Each plastic tray of a delivery robot rests on a narrow bracket. A stiff part between them has to spread the load. Datum: the robot's middle, x right, y ahead, in mm.

- Bracket below: flat top, x ±43, y −138 to 135, with M4 threads at x ±28, y −120, −20 and 80.
- Tray above: 352 wide, y −195 to 126, corner radii 70 behind and 80 in front. A recess in its underside, 3 deep and 3 in from the edge, hides this part. Above the bracket's threads, 9 mm holes through its 3 mm floor leave room for screw heads.
- The tray is held by M3 screws from above at x ±155, y −122.5, −34.5 and 53.5. Nothing can be held from below while they are driven.
- Worst load: 10 kg set down at one side edge, x 165.
- It sits up to 0.9 m high on a robot that tips easily, so grams count.
- Food splashes and cleaners.
- 6,000 a year.

The load sits at x 165 and the support ends at x 43, so this is a flat cantilever that may be 3 mm thick at most. I fill the recess with 3 mm of 6061-T6 aluminium, laser-cut to the tray's outline set in 3.5 mm.

Six windows of 64 mm square, with 20 mm corners, save about 180 g. Between them 122 mm of the length remains. There the edge load makes 98 N × 70 mm = 6.9 N m, or about 38 MPa if the whole length shares it, far below what 6061-T6 bears. The strip over the bracket stays whole, where bending is greatest.

Six 4.5 mm holes take the bracket's screws. Six 4.2 mm holes take M3 clinch nuts, pressed in from below, so the tray's screws need no second hand. Black anodising stands up to splashes and does not show under the tray.

The model, in OpenSCAD:

```openscad
// Tray carrier.

$fn = 96;

CLEAR_4 = 4.5;  // clearance hole, ISO 273
CLINCH_HOLE_3 = 4.2;
TRAY_W = 352;
TRAY_REAR = -195;
TRAY_FRONT = 126;
TRAY_R_REAR = 70;
TRAY_R_FRONT = 80;
CARRIER_T = 3;
CARRIER_INSET = 3.5;
CARRIER_WINDOW = [64, 64];
CARRIER_WINDOW_R = 20;
CARRIER_WINDOW_X = 107;
CARRIER_PITCH = 88;
CARRIER_ROWS = [for (k = [-1, 0, 1]) (TRAY_REAR + TRAY_FRONT) / 2 + k * CARRIER_PITCH];
CARRIER_SCREWS = [for (x = [-28, 28], y = [-120, -20, 80]) [x, y]];
TRAY_SCREWS = [for (x = [-155, 155], y = CARRIER_ROWS) [x, y]];  // for the M3 clinch nuts

module tray_outline(inset = 0) {
    hull()
        for (s = [-1, 1]) {
            translate([s * (TRAY_W / 2 - TRAY_R_REAR), TRAY_REAR + TRAY_R_REAR])
                circle(TRAY_R_REAR - inset, $fn = 192);
            translate([s * (TRAY_W / 2 - TRAY_R_FRONT), TRAY_FRONT - TRAY_R_FRONT])
                circle(TRAY_R_FRONT - inset, $fn = 192);
        }
}

module rounded_rectangle(size, r) {
    offset(r = r)
        square([size[0] - 2 * r, size[1] - 2 * r], center = true);
}

module holes(d, places) {
    for (p = places)
        translate(p)
            circle(d = d);
}

module carrier() {
    linear_extrude(CARRIER_T)
        difference() {
            tray_outline(CARRIER_INSET);
            for (s = [-1, 1], y = CARRIER_ROWS)
                translate([s * CARRIER_WINDOW_X, y])
                    rounded_rectangle(CARRIER_WINDOW, CARRIER_WINDOW_R);
            holes(CLEAR_4, CARRIER_SCREWS);
            holes(CLINCH_HOLE_3, TRAY_SCREWS);
        }
}

carrier();
```
